A shaker's control housing is open underneath. This part closes it and must let out any liquid that leaks in. Origin: middle of the housing, on the case's front face, at bench height; x right, y forward, z up.

- It seats against the housing's underside: z 47 at the case, rising 1° forwards. The opening there is 177 wide and reaches y 47.5.
- The case's front face closes the rear.
- It is held by two 2.9 mm tapping screws from below, into 5.7 mm bosses of the control plate. Boss ends: (-60, 41.9, 58.2) and (42, 36.2, 60.0); axes lean 17° forwards at the top.
- Room: x ±100, y up to 71, at least 8 above the bench.
- 5 V wiring inside; flame-retardant; wiped with ethanol.
- 1,000 pieces yearly.

Flame-retardant ABS, injection moulded, gives tray and screw towers in one piece. The mould opens along the bosses' axes, 17° off vertical, so towers, screw holes and drains all lie along the pull. The tray's walls are 2.5 mm with 1° of draft, the towers' 1.4 mm with 0.8°.

The tray is 184 mm wide, so its rim overlaps the 177 mm opening by about 3.5 mm a side. The rim is cut to the housing's 1° slope and seats flat. The rear is left open, since the case closes it.

Two towers rise above the rim to the bosses. They are hollow from below, with a 2 mm cap and a 3.3 mm hole, so a 13 mm screw reaches 11 mm into the boss. The hollow also avoids thick plastic that would sink.

The floor has two levels, 26 and 10 mm above the bench at their drains. Each falls 2° from all four sides to its own 6 mm drain. On a level floor with a 4 mm drain, surface tension would hold water over the hole, and a puddle about 3 mm deep could stay. A few drops may still cling.

The model, in build123d:

```python
"""Console tray. The brief's origin lies at (148, -265, 0) here, and forwards is -y."""

from math import cos, radians, sin
from build123d import *

WIDTH = 496
FLOOR_Z, DECK_Z = 10, 89
PANEL_Y = -265
DRAFT = 1
CONSOLE_W = 200
SLOPE = 17
CHIN_Z = 47
CONSOLE_X = (WIDTH - CONSOLE_W) / 2
CONSOLE = Plane((CONSOLE_X, PANEL_Y, DECK_Z - 0.2), (1, 0, 0), (0, -sin(radians(SLOPE)), cos(radians(SLOPE))))
TRAY_HALF, TRAY_FRONT, TRAY_Z, SUMP_X, SUMP_FRONT, TRAY_T = 92, -60.5, 26, 28, -56, 2.5
TOWERS, TOWER_Z = [(-60, -49), (42, -43)], -17
DRAINS = [(CONSOLE_X + 65, PANEL_Y - 18, FLOOR_Z), (CONSOLE_X - 30, PANEL_Y - 23, TRAY_Z)]  # the lowest point of each floor
DRAIN_D, FALL = 6, 2  # water would stand over a smaller hole or on a level floor


def revolved(outline):
    """A solid of revolution about z, from (radius, z) corners."""
    with BuildPart() as solid:
        with BuildSketch(Plane.XZ):
            Polygon(*outline, align=None)
        revolve(axis=Axis.Z)
    return solid.part


def tray_body(inset):
    """The tray's two levels as one solid, untrimmed at the top and the rear."""
    with BuildPart() as body:
        for (left, front), (x, y, floor) in zip(((SUMP_X, SUMP_FRONT), (-TRAY_HALF, TRAY_FRONT)), DRAINS):
            with BuildPart() as level:
                with BuildSketch(CONSOLE.offset(-15)), Locations((left + inset, front + inset)):
                    Rectangle(TRAY_HALF - left - 2 * inset, 80, align=Align.MIN)
                extrude(amount=-70, taper=DRAFT)
                split(bisect_by=Plane.XY.offset(floor + inset))
                for a, b in ((1, 0), (0, 1), (-1, 0), (0, -1)):  # the floor rises from its drain to all four sides
                    normal = (-a * sin(radians(FALL)), -b * sin(radians(FALL)), cos(radians(FALL)))
                    split(bisect_by=Plane((x + a, y + b, floor + inset), (-b, a, 0), normal))
    return body.part


CHIN = Plane((0, PANEL_Y, CHIN_Z), (1, 0, 0), (0, sin(radians(DRAFT)), cos(radians(DRAFT))))


def tower(inset):
    """A screw tower of the tray, or with an inset its hollow, down from the control plate's boss."""
    return revolved([(0, -inset), (5 - 0.7 * inset, -inset), (6 - 0.7 * inset, -70), (0, -70)])


places = [CONSOLE.location * Pos(*at, TOWER_Z) for at in TOWERS]
with BuildPart() as towers:
    with Locations(*places):
        add(tower(0))
    add(tray_body(1) + Pos(0, 0, 30) * tray_body(1), mode=Mode.INTERSECT)
with BuildPart() as tray:
    add(tray_body(0))
    add(tray_body(TRAY_T), mode=Mode.SUBTRACT)
    split(bisect_by=CHIN, keep=Keep.BOTTOM)
    split(bisect_by=Plane.XZ.offset(-PANEL_Y))
    add(towers.part)
    with Locations(*places):
        add(tower(2), mode=Mode.SUBTRACT)
        Cylinder(1.65, 5, mode=Mode.SUBTRACT)
    with Locations(*[Location(at, (SLOPE, 0, 0)) for at in DRAINS]):
        Cylinder(DRAIN_D / 2, 5 * TRAY_T, mode=Mode.SUBTRACT)

result = tray.part
```
